The plastic side covers of a patrol robot stand well outside its welded steel frame. This part holds a cover at that distance.

- Inner neighbour: the flat, upright outer face of a 30 × 30 × 2 mild steel tube. This face is the datum.
- Outer neighbour: the cover's inner face, parallel to the datum and 132.6 mm from it. An M5 × 12 screw with a 1.2 mm captive washer comes through the 3.4 mm cover from outside.
- Load: a person leaning on the cover, 200 N in any direction at the outer end.
- The frame is coated as a whole after the part is on it. Rain and road spray reach it.
- 480 are needed a year.

This is a cantilever with a thread in its end. Mild steel bar welds straight to the tube and gets its coat with the frame, so it needs no foot plate or screws of its own.

The bar is 14 mm round. At the root, 200 N × 132.6 mm / 269 mm³ gives 99 MPa, under half of S235's yield, and the tip moves about 0.4 mm. A 10 mm bar would see 270 MPa and bend for good.

It is sawn square to 132.6 mm, so the free end is itself the seat for the cover. The M5 thread is blind and 12 mm deep. The screw enters by about 7 mm, which leaves room for coating residue at the bottom. There is nothing to turn: saw, drill and tap.

The model, in build123d:

```python
"""Short stud."""

from build123d import *

BASE_SIDE = 316
SKIN = 3.4
FLANK_R, FLANK_Z = 1500, 410
TUBE = 30
HALF = TUBE / 2
RAIL_X = 95
POST_X = 135
UPPER_X = POST_X + TUBE
STUD_D = 14
TOP_STUD_LEAN = 6
X, Y, Z = Vector(1, 0, 0), Vector(0, 1, 0), Vector(0, 0, 1)
CUT = Mode.SUBTRACT
PITCH = {2: 0.4, 3: 0.5, 4: 0.7, 5: 0.8, 6: 1, 8: 1.25, 10: 1.5}


def at(point, z=Z, x=None):
    """The place with its origin at point and its z axis along z."""
    return Plane(Vector(point), x_dir=x, z_dir=z).location


def rods(d, starts, way, length, mode=Mode.ADD):
    add([Solid.make_cylinder(d / 2, length, Plane(Vector(p), z_dir=way)) for p in starts], mode=mode)


def blind_taps(d, starts, way, depth):
    """Blind tapped holes: the thread, and the tap drill with its point below it."""
    core, end = round((d - PITCH[d]) * 20 + 0.01) / 20, depth + 3 * PITCH[d]
    shape = Solid.revolve(half_section((0, 0), (d, 0), (d, depth), (core, depth), (core, end), (0, end + 0.3 * core)), 360, Axis.Z)
    add([at(p, way) * shape for p in starts], mode=CUT)


def half_section(*corners):
    """Half the section of a round piece through (diameter, z) corners; a third number is a chamfer."""
    points, out = [Vector(c[0] / 2, 0, c[1]) for c in corners], []
    for k, (p, c) in enumerate(zip(points, corners)):
        out += [p + (q - p).normalized() * c[2] for q in (points[k - 1], points[(k + 1) % len(points)])] if len(c) > 2 else [p]
    return Face(Wire.make_polygon(out))


FLANK_WAY = X.rotate(Axis.Y, -TOP_STUD_LEAN)


def on_flank(y, inset=0):
    """The place of an upper shell screw on the left flank, or so far inside it; z looks out."""
    return at(Vector(BASE_SIDE - FLANK_R, y, FLANK_Z) + FLANK_WAY * (FLANK_R - inset), FLANK_WAY, FLANK_WAY.cross(Y))


STUD_L = {"Short stud": BASE_SIDE - SKIN - UPPER_X - HALF, "Long stud": BASE_SIDE - SKIN - RAIL_X - HALF,
          "Top stud": (on_flank(0, SKIN).position.X - POST_X - HALF) / FLANK_WAY.X}
name = "Short stud"

with BuildPart() as stud:
    rods(STUD_D, [(0, 0, -STUD_D)], Z, STUD_L[name] + STUD_D)
    split(bisect_by=Plane((0, 0, 0), z_dir=Z.rotate(Axis.Y, -TOP_STUD_LEAN * (name == "Top stud"))))
    blind_taps(5, [(0, 0, STUD_L[name])], -Z, 12)

result = stud.part
```
